- Closes the back of a servo motor's encoder housing against hose water and knocks.
- Datum: the housing's rear rim, on the motor's axis.
- The rim is a cross 128.2 mm across, with arms 80 wide and hollow corners of about R17. The room inside reaches 60.6 from the axis at both sides and below, and 57.6 above.
- M4 threads, 8.5 deep, lie on a 114 mm circle on the diagonals, in bosses 10.6 across.
- A foam gasket lies between, 1.5 mm thick when free; it should end up at 1 mm however hard the screws are pulled. It has 6.8 mm holes round the screws.
- The encoder's hub turns at up to 2,000 rpm and ends 0.3 mm behind the rim; keep at least 2 mm off it.
- The cover may stand up to 20 mm behind the rim, with no screw heads proud.
- 10,000 a year.

This is a shallow plate with stops and lips on one side, which a straight-pull die casting in A380 gives in one piece; only the screw holes are machined.

Four round pads, 6.5 mm across and 1 mm high, surround the screws and fit through the gasket's holes. They meet the bosses metal to metal, so the foam stops at 1 mm whatever the torque.

The plate is 4.5 mm thick, enough to sink M4 countersunk heads. A 100 mm recess thins its middle to 2.5 mm and keeps the inside 2.7 mm away from the turning hub.

Four lips, each 40 mm long and 3 mm high, reach 2 mm into the room and centre the cover with about 0.2 mm of play. The upper one sits closer to the axis, to match the room. The outside follows the rim with 3° of draft and an R1.5 edge.

The model, in FreeCAD:

```python
"""Rear cover.

Z = 0 is the plate's underside, 1 mm behind the housing's rim, on the motor's axis; Z points to the rear and Y up.
"""

import FreeCAD as App
import Part
from FreeCAD import Vector
from math import cos, radians, sin, tan

CORE_DRAFT = 3
CAST_FILLET = 1
CLEARANCE = {2.5: 2.9, 3: 3.4, 4: 4.5, 5: 5.5}
BODY_W, SHOULDER, RELIEF_R, LOBE_R = 129, 40.5, 17, 6
REAR_L = 35
COVER_T = 4.5
GASKET_GAP = 1
REAR_PROUD, REAR_DRAFT = 0.2, 1
REAR_WALL = 3.5
REAR_TOP_WALL = 6.5
COVER_PCD = 114
COVER_SINK = 9.2
COVER_EDGE_R = 1.5
COVER_WALL, COVER_RECESS_D, COVER_LIP, LIP_PLAY = 2.5, 100, (40, 2.5, 3), 0.2
REAR_END_INSET = REAR_L * tan(radians(REAR_DRAFT)) - REAR_PROUD
ROOM_SIDE = BODY_W / 2 - REAR_END_INSET - REAR_WALL
ROOM_TOP = BODY_W / 2 - REAR_END_INSET - REAR_TOP_WALL
COVER_PAD = 6.5


def polar(r, angle):
    return r * cos(radians(angle)), r * sin(radians(angle))


def turned_by(point, angle):
    """A corner (x, y, and perhaps a radius) turned about the origin."""
    c, s = polar(1, angle)
    return (point[0] * c - point[1] * s, point[0] * s + point[1] * c, *point[2:])


def lean(height, angle):
    return height * tan(radians(angle))


COVER_SCREWS = [polar(COVER_PCD / 2, 45 + 90 * k) for k in range(4)]


def outline(corners, z=0):
    """A level polygon; a corner's third value rounds it."""
    points = [Vector(x, y, z) for x, y, radius in corners]
    arcs = []
    for i, (x, y, radius) in enumerate(corners):
        corner = points[i]
        back = (points[i - 1] - corner).normalize()
        ahead = (points[(i + 1) % len(points)] - corner).normalize()
        half = back.getAngle(ahead) / 2
        reach = radius / tan(half)
        middle = (back + ahead).normalize() * (radius / sin(half) - radius)
        arcs.append((corner + back * reach, corner + middle, corner + ahead * reach))
    edges = []
    for i, arc in enumerate(arcs):
        edges.append(Part.Arc(*arc).toShape())
        edges.append(Part.LineSegment(arc[2], arcs[(i + 1) % len(arcs)][0]).toShape())
    return Part.Wire(edges)


def body_corners(inset=0):
    """The body's section, with a hollow at each corner for the mounting bolts' key."""
    side, shoulder = BODY_W / 2 - inset, SHOULDER - inset
    quarter = [(side, shoulder, LOBE_R - inset), (shoulder, shoulder, RELIEF_R + inset), (shoulder, side, LOBE_R - inset)]
    return [turned_by(corner, 90 * k) for k in range(4) for corner in quarter]


def lip_corners(wall, angle, inset=0):
    """A lip's section, just inside the housing's wall."""
    length, width, height = COVER_LIP
    middle = wall - LIP_PLAY - width / 2
    x, y, radius = width / 2 - inset, length / 2 - inset, CAST_FILLET - inset
    corners = [(middle + x, -y, radius), (middle + x, y, radius), (middle - x, y, radius), (middle - x, -y, radius)]
    return [turned_by(corner, angle) for corner in corners]


def drafted(base, end, height):
    """A solid raised from z = 0 (lowered, if height is negative), from the base's corners to the end's."""
    return Part.makeLoft([outline(base), outline(end, height)], True, True)


def rear_cover_casting():
    length, width, height = COVER_LIP
    plate = drafted(body_corners(REAR_END_INSET), body_corners(REAR_END_INSET + lean(COVER_T, CORE_DRAFT)), COVER_T)
    plate = plate.makeFillet(COVER_EDGE_R, [e for e in plate.Edges if abs(e.CenterOfMass.z - COVER_T) < 1e-3])
    # recess, and four lips that locate it in the housing
    recess = COVER_T - COVER_WALL
    hollow = Part.makeCone(COVER_RECESS_D / 2, COVER_RECESS_D / 2 - recess, recess)
    hollow = hollow.makeFillet(2 * CAST_FILLET, [e for e in hollow.Edges if abs(e.CenterOfMass.z - recess) < 1e-3])
    plate = plate.cut(hollow)
    added = []
    for angle, wall in ((0, ROOM_SIDE), (90, ROOM_TOP), (180, ROOM_SIDE), (270, ROOM_SIDE)):
        added.append(drafted(lip_corners(wall, angle), lip_corners(wall, angle, lean(height, CORE_DRAFT)), -height))
    for x, y in COVER_SCREWS:
        added.append(Part.makeCone(COVER_PAD / 2 - lean(GASKET_GAP, CORE_DRAFT), COVER_PAD / 2, GASKET_GAP, Vector(x, y, -GASKET_GAP)))
    return plate.multiFuse(added).removeSplitter()


cover = rear_cover_casting()
hole_r, sink_r = CLEARANCE[4] / 2, COVER_SINK / 2
sink_depth = sink_r - hole_r  # 90 degree countersink
for x, y in COVER_SCREWS:
    cover = cover.cut(Part.makeCylinder(hole_r, COVER_T + GASKET_GAP, Vector(x, y, -GASKET_GAP)))
    cover = cover.cut(Part.makeCone(hole_r, sink_r, sink_depth, Vector(x, y, COVER_T - sink_depth)))

result = cover
Part.show(result)
```
